In a motor's spring-applied brake, this is the piece that an electromagnet pulls back by 0.3 mm to free the disc. The magnet's face is a ring of 52 to 140 mm diameter with its coil between 74 and 108 mm. Six springs of 235 N, 11 mm in diameter, push at 62.5 mm radius, at 45 degrees and every 60 on. A friction lining of 80 to 112 mm bears on the other side. Three 12 mm posts at the same 62.5 mm radius, at 75, 195 and 315 degrees, guide it and take up to 31 N m from it; at 15, 135 and 255 degrees a key must reach 10 mm screw heads. A 48 mm shaft passes through, and leads run outside 144 mm diameter. 5,000 a year.

It has to carry magnetic flux, so it is mild steel: a flat ring of 140 by 52 mm that covers the pole face, but for its notches, and clears the shaft by 2 mm all round.

The thickness follows the flux. What enters at the inner pole, 2,177 mm², must cross the ring at the coil's inner edge. There 7.8 mm of thickness gives π x 74 x 7.8 = 1,813 mm², nearly as much.

Six equal notches in the rim do two jobs. Three slide on the posts with 0.15 mm at each side, and three open the way to the screws. Their floors lie at 56.35 mm radius, just outside the lining's 56 mm, so the friction face stays whole. The springs press on the lands between them.

The ring is blanked from 9 mm plate with its notches. Both faces are then ground to 7.8 mm, because a 0.3 mm stroke has no room for a bowed plate. Plate of 8 mm would leave 0.1 mm a face, and as rolled it may be 0.3 mm thin, so it might not clean up.

CAD program (OpenSCAD, mm):

```openscad
// Armature.

$fn = 96;

RIB_ANGLE = 15;
BRAKE_D = 140;
BRAKE_BORE = 52;
BRAKE_SCREW_R = 62.5;
ARMATURE_T = 7.8;
BACK_D = 143;
SPACER_D = 12;
SPACER_PLAY = 0.3;
SPACER_ANGLE = RIB_ANGLE + 60;

NOTCH_WIDTH = SPACER_D + SPACER_PLAY;
NOTCH_FLOOR = BRAKE_SCREW_R - NOTCH_WIDTH / 2;

module rim_notch(floor, width, angle) {
    r = width / 2 - 0.15;
    rotate(angle)
        hull() {
            for (side = [-1, 1])
                translate([floor + r, side * (width / 2 - r)])
                    circle(r);
            translate([floor + r, -width / 2])
                square([BACK_D / 2 + 3 - floor - r, width]);
        }
}

linear_extrude(ARMATURE_T)
    difference() {
        circle(d = BRAKE_D, $fn = 360);
        for (start = [RIB_ANGLE, SPACER_ANGLE], k = [0:2])
            rim_notch(NOTCH_FLOOR, NOTCH_WIDTH, start + 120 * k);
        circle(d = BRAKE_BORE, $fn = 180);
    }
```
